Connect a gear motor's short plastic shaft to an arm that turns further out. There are two in every toy, 40,000 a year.

Distances run outward from the inner face of the toy's side plate. The shaft is 5.4 mm in diameter with two flats, 3.7 mm across, and ends at 7.5 mm; the flats begin just inside the datum. The plate is 3 mm thick, with a 9 mm hole round the shaft, and must not be rubbed. The arm's inner face lies at 22.5 mm. It is 3 mm thick and held by two 2.3 x 8 screws, 3.6 mm either side of the axis, in a line parallel to the flats.

The motor stalls at 50 mN m. A child may push the arm's end with 5 N along the shaft's direction, 72 mm from the axis. Children push the part on by hand and must be able to pull it off again. There is no access for a screw into the shaft's end.

Outside the plate only 4.5 mm of shaft is left, too little against 5 x 72 = 360 N mm. So a 7.8 mm neck runs into the plate's hole, 0.6 mm clear all round, and the socket takes the full 7.5 mm. About 7 mm bears, with 6 x 360 / (3.7 x 7²) = 12 MPa, well within ABS.

At this volume it is injection-moulded. A tight socket all round would vary too much in grip, so the walls have 0.05 mm of play and two small ribs, 0.12 mm tight across the flats, do the holding. I estimate 25 N to fit or remove it.

Beyond the socket a narrower core hollows the sleeve to 15.5 mm; the step stops on the shaft's end. Two 5.6 mm bosses carry the arm, with 1.9 mm holes 5.6 mm deep for 5 mm of screw. The mould parts under these bosses, and the outside has 1 degree of draft both ways from there.

The part in CadQuery (millimetres):

```python
"""Coupler. Socket at z = 0, arm seat at the top; drafted both ways from the foot of the bosses."""

from math import radians, sqrt, tan
import cadquery as cq

SCREW_D = 2.3
ARM_SCREW_PITCH = 7.2
COUPLER_X, COUPLER_L = 11, 22.5
SOCKET_NECK_D, SOCKET_NECK_FLATS, SOCKET_NECK_L = 7.8, 6.2, 5
SLEEVE_D, SLEEVE_FLATS, SLEEVE_END, SLEEVE_EDGE_R = 8.8, 7, 19, 0.3
BOSS_D, BOSS_L, BOSS_WEB, BOSS_BLEND = 5.6, 6, 2.4, 0.6
BOSS_HOLE_D, BOSS_HOLE_DEPTH = 1.9, 5.6
CORE_D, CORE_FLATS, CORE_DEPTH, CORE_R = 4.6, 3, 15.5, 0.5
SOCKET_PLAY, SOCKET_LEAD, SOCKET_LEAD_ANGLE = 0.05, 0.3, 30
RIB_R, RIB_GRIP = 0.8, 0.12  # tight across the shaft's flats
DRAFT, SOCKET_DRAFT = 1, 0.6  # in the socket only the flats have draft
COUPLER_PARTING = COUPLER_L - BOSS_L
SHAFT_D, SHAFT_FLATS, SHAFT_L = 5.4, 3.7, 37  # the TT standard's two-flat shaft
SOCKET_DEPTH = SHAFT_L / 2 - COUPLER_X


def two_flats(d, flats, z=0):
    """A circle with two flats, which face along x."""
    x, y = flats / 2, sqrt(d**2 - flats**2) / 2
    return (
        cq.Workplane("XY", origin=(0, 0, z))
        .moveTo(-x, -y)
        .threePointArc((0, -d / 2), (x, -y))
        .lineTo(x, y)
        .threePointArc((0, d / 2), (-x, y))
        .close()
    )


def drafted_down(d, flats, top, bottom):
    """A two-flat body with its full section at the top, narrower towards the bottom."""
    inset = 2 * (top - bottom) * tan(radians(DRAFT))
    sections = [two_flats(d - inset, flats - inset, bottom).val(), two_flats(d, flats, top).val()]
    return cq.Workplane(obj=cq.Solid.makeLoft(sections, True))


def shaft_socket():
    """The room for the TT standard's shaft, from its mouth at z = 0; a rib stands in the middle of each flat."""
    d, flats = SHAFT_D + SOCKET_PLAY, SHAFT_FLATS + SOCKET_PLAY
    mouth = flats + 2 * SOCKET_DEPTH * tan(radians(SOCKET_DRAFT))
    lead_in = two_flats(d + 2 * SOCKET_LEAD, mouth + 2 * SOCKET_LEAD).extrude(
        3 * SOCKET_LEAD, taper=SOCKET_LEAD_ANGLE
    )
    rib_x = (SHAFT_FLATS - RIB_GRIP) / 2 + RIB_R
    ribs = cq.Workplane("XY").pushPoints([(rib_x, 0), (-rib_x, 0)]).circle(RIB_R).extrude(SOCKET_DEPTH)
    drafted_flats = (
        cq.Workplane("XZ")
        .polyline([
            (-mouth / 2, 0),
            (mouth / 2, 0),
            (flats / 2, SOCKET_DEPTH),
            (-flats / 2, SOCKET_DEPTH),
        ])
        .close()
        .extrude(d, both=True)
    )
    return (
        cq.Workplane("XY")
        .circle(d / 2)
        .extrude(SOCKET_DEPTH)
        .cut(ribs)
        .intersect(drafted_flats)
        .union(lead_in)
    )


sleeve = (
    drafted_down(SLEEVE_D, SLEEVE_FLATS, COUPLER_PARTING, SOCKET_NECK_L)
    .faces("<Z")
    .edges()
    .fillet(SLEEVE_EDGE_R)
)
neck = drafted_down(SOCKET_NECK_D, SOCKET_NECK_FLATS, SOCKET_NECK_L, 0)
sleeve_top = two_flats(SLEEVE_D, SLEEVE_FLATS, COUPLER_PARTING).extrude(SLEEVE_END - COUPLER_PARTING, taper=DRAFT)

# two bosses, joined by a web
web_x = BOSS_WEB / 2
web_y = ARM_SCREW_PITCH / 2 - sqrt(BOSS_D**2 - BOSS_WEB**2) / 2
boss_end = (ARM_SCREW_PITCH + BOSS_D) / 2
bosses = (
    cq.Workplane("XY", origin=(0, 0, COUPLER_PARTING))
    .moveTo(web_x, -web_y)
    .lineTo(web_x, web_y)
    .threePointArc((0, boss_end), (-web_x, web_y))
    .lineTo(-web_x, -web_y)
    .threePointArc((0, -boss_end), (web_x, -web_y))
    .close()
    .extrude(BOSS_L, taper=DRAFT)
)
blend = (
    cq.Workplane("XZ", origin=(0, ARM_SCREW_PITCH / 2, COUPLER_PARTING - BOSS_BLEND))
    .lineTo(BOSS_D / 2 - BOSS_BLEND, 0)
    .tangentArcPoint((BOSS_D / 2, BOSS_BLEND), relative=False)
    .lineTo(0, BOSS_BLEND)
    .close()
    .revolve(360, (0, 0, 0), (0, 1, 0))
)

core = (
    two_flats(CORE_D, CORE_FLATS, SOCKET_DEPTH)  # the step round it stops on the shaft's end
    .extrude(CORE_DEPTH - SOCKET_DEPTH, taper=DRAFT)
    .faces(">Z")
    .edges()
    .fillet(CORE_R)
)
boss_holes = (
    cq.Workplane("XY", origin=(0, 0, COUPLER_L))
    .pushPoints([(0, -ARM_SCREW_PITCH / 2), (0, ARM_SCREW_PITCH / 2)])
    .circle(BOSS_HOLE_D / 2)
    .extrude(-BOSS_HOLE_DEPTH, taper=DRAFT)
)

coupler = (
    sleeve.union(neck)
    .union(sleeve_top)
    .union(bosses)
    .union(blend)
    .union(blend.translate((0, -ARM_SCREW_PITCH, 0)))
    .cut(shaft_socket())
    .cut(core)
    .cut(boss_holes)
    .faces(">Z")
    .edges()
    .filter(lambda edge: edge.IsClosed())
    .chamfer((SCREW_D - BOSS_HOLE_D) / 2)
)

result = coupler
```
